- Job: the stationary cutting edge of a hand cable cutter, and the frame that carries its mechanism.
- Datum: blade pivot axis; x right, y toward the blade end; z = 0 is the shear face, +z toward the moving blade.
- Pivot bolt: 9.97 mm shank at (0, 0), its shoulder at z = -5.5.
- Moving blade: flat face at z = 0.1, toothed rim of 74.8 mm radius. It closes anticlockwise, entering from the left.
- Handle pin, 8.02 mm: (7.5, -93). Lock stem, 5.9 mm: (26, -93.5). Release shaft, 6.97 mm: (50.5, -82).
- M5 screw: (-13.5, -84.5). Dowels, 6.97 mm: (55.5, -94) and (48, -114.5).
- Two handles lie against the base below the rim; their rear faces need a floor at z = -2.5.
- Cable: copper or aluminium, 35 mm diameter, laid in sideways. Cutting force 12 kN; about 8 kN at the pivot.
- Outdoors. 10,000 a year.

The edge and the frame's pivots belong in one piece, so that the cutting load crosses no joint. I make it a 5.5 mm plate of 42CrMo4, forged, milled, hardened to 53 HRC and ground. At 10,000 a year a forging die is justified for the hook.

The jaw has a 20.5 mm radius about (12, -31), so a 35 mm cable has room to enter from the left. That leaves 12.7 mm from the pivot axis to the jaw, or 7.7 mm of metal outside the bore; where the bevel runs out, 5.7 mm is left at the back face. Pressure in the bore is 8,000 / (10 × 5.5) = 145 MPa.

The 30° bevel is on the back, which leaves the shear face flat for the moving blade. The handles' pocket is 2.5 mm deep and leaves 3 mm of plate. Its wall bends round the release shaft and keeps 2.7 mm from that bore. A 0.5 mm fillet runs round the pocket's floor.

CAD program (CadQuery, mm):

```python
"""Fixed blade. The shear face is z = 0; the bevel is on the back."""

from math import atan2, cos, degrees, radians, sin, tan
import cadquery as cq


def polar(radius, angle):
    return cq.Vector(radius * cos(radians(angle)), radius * sin(radians(angle)))


def heading(way):
    return degrees(atan2(way.y, way.x))


BLADE_T = 5.5
PIVOT, LOCK, RELEASE = cq.Vector(7.5, -93), cq.Vector(26, -93.5), cq.Vector(50.5, -82)
SCREWS = [cq.Vector(-13.5, -84.5), cq.Vector(55.5, -94), cq.Vector(48, -114.5)]
BOLT_D = 10
PIVOT_D = 8
SCREW_HOLE = 5.2
SPIGOT_D = 7
BASE = [(-25, -75.5, 6), (-13.5, -115.5, 14), (22, -119, 30), (51.5, -125, 8), (64, -93, 20)]
BEVEL = 30
BEVEL_W = BLADE_T / tan(radians(BEVEL))
JAW, JAW_R, JAW_EDGE_START = cq.Vector(12, -31), 20.5, 76
HOOK, HOOK_TIP_R = cq.Vector(17, -38.5), JAW.Length - JAW_R
HOOK_R, HOOK_END, WAIST = HOOK.Length + HOOK_TIP_R, -8, (68, -66, 30)
JAW_END, LIP_L, LIP_R = -75, 18, 10  # the mouth passes a 40 mm cable
SEAT, SEAT_FILLET = 2.5, 0.5
SEAT_WALL = [(76, -87.3), (52.2, -87.3, 6.5), (44.5, -96.5, 5), (32, -96.5, 4), (30.5, -71.5, 6.5), (1, -82, 6.5), (-23, -134)]
NECK_D = 6
SHAFT_D = 7
FIXED_BLADE_HOLES = [(BOLT_D, cq.Vector(0, 0)), (PIVOT_D, PIVOT), (NECK_D, LOCK), (SHAFT_D, RELEASE), (SCREW_HOLE, SCREWS[0]), *[(SPIGOT_D, at) for at in SCREWS[1:]]]


def corner(point, radius=0):
    return (point.x, point.y, radius)


def rounded(line, corners):
    """Closes a line from the first to the last of the corners (x, y) or (x, y, radius)."""
    points = [cq.Vector(c[0], c[1]) for c in corners]
    for i in range(1, len(corners) - 1):
        at = points[i]
        radius = corners[i][2] if len(corners[i]) > 2 else 0
        if not radius:
            line = line.lineTo(at.x, at.y)
            continue
        back, on = (points[i - 1] - at).normalized(), (points[i + 1] - at).normalized()
        half = back.getAngle(on) / 2
        start, end = at + back * (radius / tan(half)), at + on * (radius / tan(half))
        middle = at + (back + on).normalized() * (radius / sin(half) - radius)
        line = line.lineTo(start.x, start.y).threePointArc(middle, end)
    return line.close()


def across(angle):
    """The plane across the jaw's edge at an angle, with x away from the jaw's centre and y up."""
    return cq.Workplane(cq.Plane(origin=JAW + polar(JAW_R, angle), xDir=polar(1, angle), normal=polar(1, angle - 90)))


def bevel():
    """What the bevel takes off along the jaw and the lip, and the cone in which it runs out."""
    section = [(0, 0), (BEVEL_W, -BLADE_T), (-BEVEL_W, -BLADE_T)]
    jaw = (
        across(JAW_END)
        .polyline(section)
        .close()
        .revolve(JAW_EDGE_START - JAW_END, (-JAW_R, 0), (-JAW_R, 1))
    )
    lip = across(JAW_END).polyline(section).close().extrude(LIP_L + 24)
    runout = (
        across(JAW_EDGE_START)
        .polyline([(0, 0), (BEVEL_W, -BLADE_T), (0, -BLADE_T)])
        .close()
        .revolve(180, (0, 0), (0, 1))
    )
    return jaw.union(lip).union(runout)


def fixed_outline():
    back_start = HOOK + polar(HOOK_R, HOOK_END)
    back_middle = HOOK + polar(HOOK_R, (HOOK_END + heading(-HOOK)) / 2)
    jaw_end = JAW + polar(JAW_R, JAW_END)
    line = (
        cq.Workplane("XY")
        .moveTo(back_start.x, back_start.y)
        .threePointArc(back_middle, polar(HOOK_TIP_R, heading(-HOOK)))
        .tangentArcPoint(polar(HOOK_TIP_R, heading(JAW)), relative=False)
        .tangentArcPoint(jaw_end, relative=False)
    )
    base = [corner(jaw_end + polar(LIP_L, JAW_END - 90), LIP_R), *BASE, WAIST]
    return rounded(line, [corner(jaw_end), *base, corner(back_start)])


def seat_outline():
    line = cq.Workplane("XY").moveTo(*SEAT_WALL[0])
    return rounded(line, [*SEAT_WALL, (SEAT_WALL[0][0], SEAT_WALL[-1][1]), SEAT_WALL[0]])


seat = seat_outline().extrude(-SEAT).faces("<Z").edges().fillet(SEAT_FILLET)
blade = fixed_outline().extrude(-BLADE_T).cut(bevel()).cut(seat)
for d, at in FIXED_BLADE_HOLES:
    blade = blade.cut(cq.Workplane("XY").center(at.x, at.y).circle(d / 2).extrude(-BLADE_T))

result = blade
```
